A satellite antenna with a compass sits on a thin carbon mast, 4 mm in diameter, 135 mm above a drone's deck, and the mast needs a firm stand. From the mast's axis, the 2 mm deck has three 3.4 mm holes on a 20 mm circle for M3 x 6 screws from below, and a cable grommet 10.4 mm across stands 26 mm away; a finger presses the antenna's button with 20 N, and a careless hand pushes it sideways with 5 N. Nothing magnetic may be used, rain and spray reach it, and the yearly need is 300.

The sideways push makes 5 N x 135 mm = 0.7 N m at the deck, and the compass forbids magnetic steel. I turn the stand from 6061 bar: it is round throughout, and 300 a year need no mould.

The flange is 28 mm across, so it covers the screw circle and stays well clear of the grommet. It is 4 mm thick and threaded right through. A 6 mm screw loses 2 mm in the deck, fills those 4 mm and ends flush.

Above it a boss tapers from 12 to 9 mm and ends 24 mm over the deck. Its slim foot leaves room for the threads around it. The socket is 4.1 mm wide, which gives the adhesive 0.05 mm all round, and 14 mm deep, more than three times the mast's diameter, so the bond is not prised open by a sideways push. The wall at its mouth is still about 2.4 mm.

The part in build123d (millimetres):

```python
"""Mast foot."""

import math
from build123d import *

MAST_D = 4
MAST_FOOT_D = 28
MAST_FOOT_T = 4
MAST_FOOT_HEIGHT = 24
MAST_SCREW_R = 10
MAST_SOCKET = 14
MAST_BORE, MAST_FOOT_TAPER = MAST_D + 0.1, (12, 9)
BELOW = (Align.CENTER, Align.CENTER, Align.MAX)


def sin(degrees):
    return math.sin(math.radians(degrees))


def cos(degrees):
    return math.cos(math.radians(degrees))


def turned(point, degrees):
    """A point of the plane, turned about the origin."""
    x, y = point
    return x * cos(degrees) - y * sin(degrees), x * sin(degrees) + y * cos(degrees)


def blind(d, depth):
    """A hole down from the current places."""
    Cylinder(d / 2, depth, align=BELOW, mode=Mode.SUBTRACT)


def half_section(*points):
    """A section of (radius, height) points, to be revolved about z."""
    with BuildSketch(Plane.XZ) as section:
        with BuildLine():
            Polyline(*points, close=True)
        make_face()
    return section.sketch


MAST_SCREWS = [turned((MAST_SCREW_R, 0), a) for a in (90, 210, 330)]

with BuildPart() as foot:
    revolve(half_section((0, 0), (MAST_FOOT_D / 2, 0), (MAST_FOOT_D / 2, MAST_FOOT_T), (MAST_FOOT_TAPER[0] / 2, MAST_FOOT_T), (MAST_FOOT_TAPER[1] / 2, MAST_FOOT_HEIGHT), (0, MAST_FOOT_HEIGHT)), Axis.Z)
    with Locations((0, 0, MAST_FOOT_HEIGHT)):
        blind(MAST_BORE, MAST_SOCKET)
    with Locations(*MAST_SCREWS):
        Hole(1.5)

result = foot.part
```
